Deck space on a field rover is short, so a radio and a network switch are each to be raised over room for other equipment, on a stand of this kind. The stand is screwed to M4 threads in the deck at the corners of a rectangle, 140 mm along x and 298 mm along y, whose centre is the datum. A space 230 mm wide along y and 180 mm high must stay free beneath, open at both x ends for cables. The radio, 110 mm wide, has two M3 screws 158 mm apart along x; the switch, also 110 mm wide, has two 168 mm apart. Either stand should take either unit. They weigh up to 0.65 kg, and a hand may push the top with 100 N. Six stands a year, used outdoors.

One folded sheet does the whole job: two feet, two walls and a top, like a hat. It is cut by laser from 3 mm aluminium and bent four times, with no weld or joint, and stays bare.

Outside it is 260 mm wide and 205 mm high, which leaves 254 x 202 mm free below. The feet reach out 28 mm each side, so their M4 screws at 298 mm spacing can be driven from above, clear of the walls. It is 200 mm long, enough for the wider screw spacing of 168 mm with 16 mm to each edge.

Walls 200 mm long are stiff for their height: a 100 N push across sways the top by about 2 mm.

The top has both M3 patterns, the 158 mm one at y = −50 and the 168 mm one at y = 50, so all stands are alike. In 3 mm sheet an M3 thread has six turns, and no nuts are needed underneath.

The model, in build123d:

```python
"""Rack."""

from collections import namedtuple
from build123d import *

BOTH = (1, -1)
CLEAR = {3: 3.4, 4: 4.5, 5: 5.5, 6: 6.6, 8: 9, 10: 11, 12: 13, 16: 17}
BOOT = (20, 16)
EAR = 12
SOCKET = (12, 8)
POWER_SOCKET = (20, 12)
POWER_GLAND = (24, 18)
Case = namedtuple("Case", "length width height sockets rows screw fins plug", defaults=[SOCKET])
CASES = {
    "Drive amplifier": Case(140, 90, 35, 4, 1, 4, True, POWER_SOCKET), "Jack amplifier": Case(80, 60, 25, 3, 1, 4, False), "Axle controller": Case(120, 70, 30, 3, 2, 4, False),
    "Converter 24 V": Case(150, 90, 38, 2, 1, 4, True, POWER_SOCKET), "Converter 12 V": Case(150, 90, 38, 2, 1, 4, True, POWER_SOCKET),
    "Contactor": Case(84, 58, 50, 2, 1, 4, False, BOOT), "Fuse box": Case(216, 90, 45, 6, 2, 4, False, POWER_GLAND), "Drive fuse box": Case(152, 90, 45, 4, 2, 4, False, POWER_GLAND),
    "Branch fuse box": Case(106, 70, 36, 3, 2, 4, False, POWER_SOCKET), "Stop box": Case(184, 120, 52, 0, 0, 4, False),
    "Computer": Case(300, 210, 165, 8, 1, 4, True), "Camera computer": Case(240, 200, 210, 3, 1, 4, True), "Payload supply": Case(220, 200, 160, 10, 1, 4, True),
    "Inverter": Case(280, 130, 135, 2, 1, 4, True), "Position receiver": Case(150, 110, 120, 2, 1, 4, False), "Patch box": Case(200, 120, 150, 7, 1, 4, False),
    "Charger": Case(140, 100, 115, 2, 1, 4, True), "Radio": Case(170, 110, 60, 2, 1, 3, False), "Network switch": Case(180, 110, 30, 6, 1, 3, False),
    "Head controller": Case(110, 60, 36, 3, 2, 4, False), "Attitude sensor": Case(90, 38, 30, 1, 1, 3, False), "Stop receiver": Case(150, 30, 26, 1, 1, 3, False)}
RACK = (200, 260, 205)
RACK_T = 3
RACK_FOOT = 28
RACK_SCREW_X = 70
RACK_HOLES = (CASES["Radio"].length - EAR, CASES["Network switch"].length - EAR)
RACK_UNIT_Y = (-50, 50)
Z = Vector(0, 0, 1)
BASE = (Align.CENTER, Align.CENTER, Align.MIN)
CUT = Mode.SUBTRACT


def corners_of(across, along):
    return [(x * across / 2, y * along / 2) for x in BOTH for y in BOTH]


def boss(d, length, way, *starts, mode=Mode.ADD):
    """Round bosses that grow from the given points."""
    with Locations(*[Plane(start, z_dir=way) for start in starts]):
        Cylinder(d / 2, length, align=BASE, mode=mode)


def holes(d, depth, way, *mouths):
    boss(d, depth, way, *mouths, mode=CUT)


def bent_section(plane, corners, t, r=None):
    """Section of bent sheet: the corners follow one face, the metal lies to their left, r is the inside radius."""
    r, face = r or t, [Vector(c) for c in corners]
    left = [Z.cross((b - a).normalized()) for a, b in zip(face, face[1:])]
    back = [p + (a + b) * (t / (1 + a.dot(b))) for p, a, b in zip(face, [left[0], *left], [*left, left[-1]])]
    with BuildSketch(plane) as section:
        Polygon(*face, *back[::-1], align=None)
        for p, q, a, b in zip(face[1:-1], back[1:-1], left, left[1:]):
            inner, outer = (q, p) if a.cross(b).Z > 0 else (p, q)
            fillet(section.vertices().sort_by_distance(inner)[0], r)
            fillet(section.vertices().sort_by_distance(outer)[0], r + t)
    return section.sketch


RACK_SCREWS = corners_of(2 * RACK_SCREW_X, RACK[1] + 2 * RACK_FOOT - 18)

half, foot = RACK[1] / 2, RACK[1] / 2 + RACK_FOOT
with BuildPart() as rack:
    extrude(bent_section(Plane.YZ, [(-foot, 0), (RACK_T - half, 0), (RACK_T - half, RACK[2] - RACK_T), (half - RACK_T, RACK[2] - RACK_T), (half - RACK_T, 0), (foot, 0)], RACK_T), RACK[0] / 2, both=True)
    holes(CLEAR[4], RACK_T, Z, *RACK_SCREWS)
    holes(3, RACK_T, -Z, *[(side * span / 2, y, RACK[2]) for span, y in zip(RACK_HOLES, RACK_UNIT_Y) for side in BOTH])

result = rack.part
```
